In a robot's telescopic boom a square steel tube slides inside a larger one, both standing on edge. The same piece is used in two places: one is held in the larger tube's mouth and carries the smaller tube; the other is held on the smaller tube and meets the first as the end stop.

- Larger tube: 34 mm square bore, its corners rounded by 2 mm. Each flat has an M5 hole 8 mm behind the mouth, for a set screw with a 3.5 mm dog point.
- Smaller tube: 29.8 mm square outside, ground, its corners rounded by 4 mm, with a 4 mm hole in each flat for a peg.
- Load: 1.4 kN across the boom at full reach, shared by two flats; 1,500 N along it at the stop.
- The head must not roll noticeably. Slow, greased sliding; dust.
- 60 a year.

The smaller tube's play decides how far the head rolls, so the inside is held to 0.04 mm on each flat: 29.88 mm square round 29.8. The outside is 33.7 mm, which leaves 0.15 mm a side in the 34 mm bore. The wall is then 1.9 mm.

The outside play counts too. The dog points are loose in their 4 mm holes, so the guide in the mouth can turn in its bore by 0.15 mm over half a flat of 14.35 mm, or 0.6 degrees each way, where the inside allows only 0.2. As drawn, that is too much. This guide must be bedded in the bore with a retaining compound that fills 0.3 mm, while the smaller tube, greased, stands centred in it. The set screws are run in only until they touch: tightened, they would bow the thin wall onto the tube.

Phosphor bronze slides on ground steel and wears first. The piece is 16 mm long. At 1.4 kN each of the two loaded flats takes about 1 kN on some 350 mm², or 3 MPa.

A 4 mm hole in the middle of each wall serves both places, since it takes either the dog point or a peg. At the stop, 1,500 N over four 3.5 mm dog points is 39 MPa in shear.

It is milled from a billet, because the inside must suit the tube it rides on.

CAD program (CadQuery, mm):

```python
"""Small guide."""

import cadquery as cq

MIDDLE_TUBE, INNER_TUBE = (40, 3, 5, -316, 464), (30, 3, 4, -274, 487)  # side, wall, corner, from, to
FLAT_GROUND, SLIDE_PLAY = 0.1, 0.04  # on each flat; both stages together roll by 0.35 degrees each way, once the guides in the mouths are bedded in
GUIDE_L = 16
GUIDE_PLAY = 0.15
GUIDE_PEG = (4, 4.5)


def on_flats(body, d, station):
    """Holes in all four walls of a square tube."""
    for plane in ("XZ", "XY"):
        hole = cq.Workplane(plane, origin=(station, 0, 0)).circle(d / 2).extrude(MIDDLE_TUBE[0], both=True)
        body = body.cut(hole)
    return body


def square(length, tube, inside, play):
    """A prism that fits inside a tube, or round it, with play on each side."""
    side, wall, corner = tube[:3]
    half = side / 2 - wall - play if inside else side / 2 - FLAT_GROUND + play
    radius = corner - wall + 0.5 if inside else corner - 1
    return cq.Workplane("YZ").rect(2 * half, 2 * half).extrude(length).edges("|X").fillet(radius)


outer = MIDDLE_TUBE
inner = INNER_TUBE

part = square(GUIDE_L, outer, True, GUIDE_PLAY)
part = part.cut(square(GUIDE_L, inner, False, SLIDE_PLAY))
part = on_flats(part, GUIDE_PEG[0], GUIDE_L / 2)

result = part
```
